The tray ties a treadmill's two side plates together and sits on a scissor lift. From its middle, the side plates stand on top at x ±195, 10 mm thick and 500 long, with M5 threads in their lower edges at y −225, −115, 45, 115 and 225 on the left and at the same values with opposite sign on the right. Below it are guide rails, 15 × 160 mm, at x ±155.5 from y = −200, with M4 screws 20, 80 and 140 mm along and two 4 mm dowels beside each, and pivot feet, 36 × 80, at (±128, 140), with M6 at 24 × 64 and two 6 mm dowels. One rear foot takes up to 2.6 kN when a user stumbles on one leg, and a socket must reach belt-tension screws above (±180, −175). Ten a year.

The side plates stiffen the tray lengthwise, so what counts is bending across it, from a side plate in to a pivot foot. The outer foot screws lie 55 mm inside the side plate's screws: 2,600 × 55 = 143 N m. Counting only the 80 mm over the foot, less two M6 holes and the 6 mm dowel hole in line with them, a 10 mm plate sees about 138 MPa. 6061-T6 yields at 240.

So the tray is a plain rectangle, 400 × 500 × 10 mm, laser cut and flush with the side plates' outer faces and ends. Rail and foot threads go right through. Their core holes, 3.3 and 5 mm, are too narrow to laser cut cleanly in 10 mm plate, so they are drilled after cutting, and then tapped. The dowel holes are drilled in the same clamping and reamed, so that the dowels set the rails parallel without measuring.

Two 14 mm holes let a socket through to the tension screws, so the belt is tracked without taking anything apart.

CAD program (FreeCAD, mm):

```python
"""Tray."""

import FreeCAD as App
import Part
from FreeCAD import Vector

SIDES = (-1, 1)
CLEARANCE = {3: 3.4, 4: 4.5, 5: 5.5, 6: 6.6, 8: 9}
BLOCK_DOWEL, RAIL_DOWEL = (6, 16), (4, 12)  # ISO 2338, pressed into reamed holes
BLOCK_HOLES = (24, 64)
BLOCK_DOWELS = [(side * BLOCK_HOLES[0] / 2, side * 14) for side in SIDES]  # the first places the block by a reamed hole, the second clocks it by a slot
RAIL_W = 15
RAIL_PITCH = 60
RAIL_END = 20
RAIL_LENGTHS = {"Base rail": 280, "Tray rail": 160}
RAIL_DOWEL_END = 10
INNER_LINK_X, OUTER_LINK_X = 128, 155.5
FIXED_Y = 530
TRAY_W, TRAY_L, TRAY_T, TRAY_FRONT = 400, 500, 10, 140
TRAY_Y = TRAY_FRONT + TRAY_L / 2
TRAY_RAIL_Y = 190
SIDE_T = 10
SIDE_X = TRAY_W / 2 - SIDE_T  # inner face
SIDE_SCREW_YS = (-225, -115, 45, 115, 225)
LEDGE_W = 20
LEDGE_X = SIDE_X - LEDGE_W / 2
TAKE_UP_Y = -175


def grid(dx, dy):
    return [(i * dx / 2, j * dy / 2) for i in SIDES for j in SIDES]


def rail_holes(name):
    return list(range(RAIL_END, RAIL_LENGTHS[name], RAIL_PITCH))


def rail_dowels(name):
    return [((RAIL_W + RAIL_DOWEL[0]) / 2, y) for y in (RAIL_DOWEL_END, RAIL_LENGTHS[name] - RAIL_DOWEL_END)]


def block_holes(blocks):
    return [(x + dx, y + dy) for x, y in blocks for dx, dy in grid(*BLOCK_HOLES)]


def block_dowels(blocks, up):
    """Up is 1 for pivot blocks that stand, and -1 for those that hang."""
    return [(x + dx, y + up * dy) for x, y in blocks for dx, dy in BLOCK_DOWELS]


TRAY_SIDE_HOLES = [(side * (SIDE_X + SIDE_T / 2), -side * y) for side in SIDES for y in SIDE_SCREW_YS]
TRAY_RAIL_HOLES = [(side * OUTER_LINK_X, TRAY_RAIL_Y - TRAY_Y + y) for side in SIDES for y in rail_holes("Tray rail")]
TRAY_BLOCKS = [(side * INNER_LINK_X, FIXED_Y - TRAY_Y) for side in SIDES]
TRAY_RAIL_DOWELS = [(side * OUTER_LINK_X + x, TRAY_RAIL_Y - TRAY_Y + y) for side in SIDES for x, y in rail_dowels("Tray rail")]
JACK_HOLES, JACK_HOLE_D = [(side * LEDGE_X, TAKE_UP_Y) for side in SIDES], 14  # a socket reaches the jack screws through these


def holes(points, diameter):
    return [Part.makeCylinder(diameter / 2, TRAY_T + 2, Vector(x, y, -1)) for x, y in points]


tray = Part.makeBox(TRAY_W, TRAY_L, TRAY_T, Vector(-TRAY_W / 2, -TRAY_L / 2, 0))
tray = tray.cut(
    holes(TRAY_SIDE_HOLES, CLEARANCE[5])
    + holes(TRAY_RAIL_HOLES, 4)
    + holes(block_holes(TRAY_BLOCKS), 6)
    + holes(TRAY_RAIL_DOWELS, RAIL_DOWEL[0])
    + holes(block_dowels(TRAY_BLOCKS, -1), BLOCK_DOWEL[0])
    + holes(JACK_HOLES, JACK_HOLE_D)
)

result = tray
Part.show(result)
```
